- Joins the thigh socket of a prosthetic leg to the pyramid coupling below it, so that the fitter can tilt the leg.
- Datum: the receiver's lower face, z up.
- Below: a dome of 20 mm radius whose pyramid neck lies 4.4 mm above the datum. The pyramid is 11 mm high, 16.5 mm across its top, with flanks at 14°. Four M8 set screws press square on the flanks, 6.5 mm above the neck.
- Above: an anchor with an M36 x 1.5 internal thread from z = 18.3 to 31.3. A lock ring 4.2 mm high is jammed against it from below with 150 N m and pulls the thread with 21 kN. The receiver must be held against that torque.
- Loads: 150 N m bending, 35 N m twist, 8 kN from each set screw.
- Sweat and rain; realigned several times in its life.
- 500 a year.

The part is round apart from its spanner grip, so it is turned, 36 mm across and 29 mm high. The thread runs from z = 13 to the top, which puts 10.7 mm of it in the anchor and leaves it 2.3 mm short of the anchor's upper face.

A 25.5 mm bore gives the pyramid room to tilt. It ends in a spherical seat of 20 mm radius on the dome. The screw holes lean 14° and leave the outside about 8 mm up, so they stay below the thread.

Four flats, 32 mm across, lie between the screws and take a spanner while the ring is jammed.

At the thread's root the wall is 4.3 mm: 21 kN gives 52 MPa and 150 N m adds 56. The set screws are harder on it, with 8 kN on about four turns of thread, so I use 420 stainless hardened to 45 HRC. It is polished, since it stays in view.

The part in build123d (millimetres):

```python
"""Socket receiver."""

import math
from build123d import *

def sin(angle):
    return math.sin(math.radians(angle))


def cos(angle):
    return math.cos(math.radians(angle))


def tan(angle):
    return math.tan(math.radians(angle))


def polar(radius, angle):
    return radius * cos(angle), radius * sin(angle)


PYRAMID_TOP, PYRAMID_H, PYRAMID_D, FLANK = 16.5, 11, 19, 14
DOME_R = 20
SEAT_GAP = 4.4
DOME_DROP = math.sqrt(DOME_R**2 - (PYRAMID_D / 2) ** 2)
PYRAMID_NECK = PYRAMID_TOP - 2 * PYRAMID_H * tan(FLANK)
RECEIVER_D, RECEIVER_BORE, RECEIVER_FLATS = 36, 25.5, 32
SET_D = 8
SET_HEIGHT = 6.5
SET_TIP = PYRAMID_NECK / 2 + SET_HEIGHT * tan(FLANK)
QUARTERS = (0, 90, 180, 270)
SOCKET_RING, SOCKET_RECEIVER_H = 13, 29
UP = (Align.CENTER, Align.CENTER, Align.MIN)


def outline(corners, plane=Plane.XZ):
    """A sketch through corners (a, b), or (a, b, radius) where they are rounded."""
    with BuildSketch(plane) as sketch:
        Polygon(*[c[:2] for c in corners], align=None)
        for c in corners:
            if len(c) > 2:
                fillet(sketch.vertices().sort_by_distance((*c[:2], 0))[0], c[2])
    return sketch.sketch


def lathe_section(*points):
    """Half a turned section through points (r, z); three numbers (r, z, radius) reach that point by an arc."""
    with BuildSketch(Plane.XZ) as sketch:
        with BuildLine():
            for a, b in zip(points, points[1:] + points[:1]):
                RadiusArc(a[:2], b[:2], b[2]) if len(b) > 2 else Line(a[:2], b)
        make_face()
    return sketch.sketch


def dome_radius(depth):
    """The dome's radius at that depth under the pyramid's neck."""
    return math.sqrt(DOME_R**2 - (DOME_DROP - depth) ** 2)


def receiver_seat():
    """From a receiver's bore down to its face: the seat that lies on the dome."""
    r = RECEIVER_BORE / 2
    return (r, SEAT_GAP - DOME_DROP + math.sqrt(DOME_R**2 - r * r)), (dome_radius(SEAT_GAP), 0, DOME_R)


def set_screw_place(angle, length=0):
    """In a receiver: on a set screw's axis, so far out from the flank, with z pointing outward."""
    return Rot(0, 0, angle) * Pos(SET_TIP, 0, SEAT_GAP + SET_HEIGHT) * Rot(0, 90 + FLANK, 0) * Pos(0, 0, length)


def set_screw_holes():
    with BuildPart() as holes:
        with Locations(*[set_screw_place(angle, 3) for angle in QUARTERS]):
            Cylinder(SET_D / 2, 20, align=UP)
    return holes.part


def socket_receiver_section():
    r = RECEIVER_D / 2
    return (r - 1, 0), (r, 1), (r, SOCKET_RECEIVER_H - 1), (r - 1, SOCKET_RECEIVER_H), (RECEIVER_BORE / 2, SOCKET_RECEIVER_H), *receiver_seat()


def receiver_square():
    """The spanner flats between the set screws."""
    return outline([polar(RECEIVER_FLATS / math.sqrt(2), angle) for angle in QUARTERS], Plane.XY)


with BuildPart() as part:
    revolve(lathe_section(*socket_receiver_section()), Axis.Z)
    with BuildSketch():
        Circle(RECEIVER_D)
        add(receiver_square(), mode=Mode.SUBTRACT)
    extrude(amount=SOCKET_RING, mode=Mode.SUBTRACT)
    add(set_screw_holes(), mode=Mode.SUBTRACT)

result = part.part
```
